In the last gear stage of a robot's shoulder, each planet gear turns on a pin held at both ends: in an 11.96 mm hole, 11.5 mm deep, below the carrier's face, and in a 12.01 mm hole through a 7 mm plate that starts 22.2 mm above that face. The planet is 20 mm wide and runs on two needle bearings for a 12 mm shaft, 10 mm wide each, which have no inner rings. At each side of it a thrust washer, 1 mm thick with a 12.1 mm bore, sits on the pin with 0.1 mm of end play. Three pins on a 30 mm radius share 400 N m, so each takes 4.4 kN; they run in grease at up to 300 rpm, nothing may stand out beyond the plate, and 1350 are needed a year.

The needles roll straight on this pin, so its surface is a bearing race. That calls for 16MnCr5, turned, case-hardened and ground: a hard skin over a tough core.

One plain 12 mm diameter serves the whole length. It is 0.04 mm tight in the carrier and slides into the plate with 0.01 mm of play, so the plate can come off for service. The pin is 40.2 mm long, fills the carrier's hole and ends 0.5 mm below the plate's outer face. Both ends have 0.5 mm chamfers to lead them in.

Held at both ends, it bends under 4.4 kN with about 13.5 N m, or 80 MPa. Held in the carrier alone, it would see 4.4 kN × 11.1 mm = 49 N m, or 290 MPa, and would tilt the gear's teeth in their mesh.

CAD program (build123d, mm):

```python
"""Output planet pin."""

from build123d import *

EDGE = 0.5
ROOT_R = 0.6
OUT_FACE = 20
PIN_D = 12
OUT_PIN_DEPTH = 11.5
END_PLAY = 0.1
THRUST = (12.1, 24, 1)
PLANET_LIFT = THRUST[2] + END_PLAY
POST_H = OUT_FACE + 2 * PLANET_LIFT
CHEEK_T = 7


def corner_at(sketch, x, y, z=0):
    return sketch.vertices().sort_by_distance((x, y, z))[0]


def half_section(*corners, root=None):
    """The section of a turned piece, from its corners: (diameter, z), or (diameter, z, chamfer). The corner at root is rounded."""
    points = [Vector(corner[0] / 2, corner[1]) for corner in corners]
    outline = []
    for i, (corner, point) in enumerate(zip(corners, points)):
        neighbours = points[i - 1], points[(i + 1) % len(points)]
        outline += [point + (n - point).normalized() * corner[2] for n in neighbours] if corner[2:] else [point]
    with BuildSketch(Plane.XZ) as section:
        with BuildLine():
            Polyline(*outline, close=True)
        make_face()
        if root:
            fillet(corner_at(section, root[0] / 2, root[1]), ROOT_R)
    return section.sketch


end = POST_H + CHEEK_T - EDGE
with BuildPart() as pin:
    revolve(half_section((0, -OUT_PIN_DEPTH), (PIN_D, -OUT_PIN_DEPTH, EDGE), (PIN_D, end, EDGE), (0, end)), Axis.Z)

result = pin.part
```
